- Drive pin on the film-peeling arm of a tape feeder. A link pulls it forward 10 mm on each air stroke, up to four times a second.
- Arm: stainless sheet 1.5 mm thick, with a 3 mm hole countersunk to 4 at 90 degrees on the face away from the link. The arm's other face is the datum.
- Link: 1.5 thick, its faces 1.9 and 3.4 from the datum. It is kept in its plane by other pivots.
- The pin works in a window of the link, 16 long and 5.3 high. It needs at least 1 mm of free height there, because arm and link move on different arcs.
- Assembly: the link is already in place when the arm is lowered over it, and the pin must drop into the window blind.
- Pull: about 4 N, an estimate.
- Permanent, ungreased, indoors. 3,000 a year.

The arm goes on after the link, so the pin has no head: it has to enter the window end first. It needs none, as other pivots hold the link in its plane. A 0.3 bevel on the tip helps it find the opening.

The pin is 3.95 across, which leaves 1.35 of free height in the window. It stands 3.7 out from the arm, so the full diameter reaches right across the link and only the bevel projects.

A 3 mm shank passes through the arm, and its tail is riveted flush into the countersink. The step up to 3.95 gives a shoulder that seats squarely on the arm.

The link pulls at 2.65 from the arm, so the shank sees 4 x 2.65/2.65 = 4 MPa. Strength does not decide the material; riveting does. Mild steel S235 is turned from bar and sets easily, and nickel plating protects it without grease.

The model, in build123d:

```python
"""Peel pin."""

from build123d import *

T = 1.5  # levers and links
PLAY = 0.2
RUN = 0.05
PIN_D = 4
SHANK_D = 3
FAR = 3
LINK_Z = FAR
LEVER_Z = LINK_Z + T + PLAY
PAWL_Z = LEVER_Z + T + PLAY


def spindle(z, *steps, bore=0):
    """A round piece from z upward; each step is (diameter, length), or (diameter, length, diameter at its end) for a cone."""
    points = [(bore / 2, z)]
    for d, length, *end in steps:
        points += [(d / 2, z), ((end or [d])[0] / 2, z + length)]
        z += length
    with BuildPart() as piece:
        with BuildSketch(Plane.XZ):
            Polygon(*dict.fromkeys(points), (bore / 2, z), align=None)
        revolve(axis=Axis.Z)
    return piece.part


def tail(d, grip, sink=0.5):
    return (d + 2 * sink, sink, d), (d, grip - sink)


def head(d, height, edge=0.3):
    return (d, height - edge), (d, edge, d - 2 * edge)


result = spindle(-T, *tail(SHANK_D, T), *head(PIN_D - RUN, PAWL_Z - LINK_Z + 0.3))
```
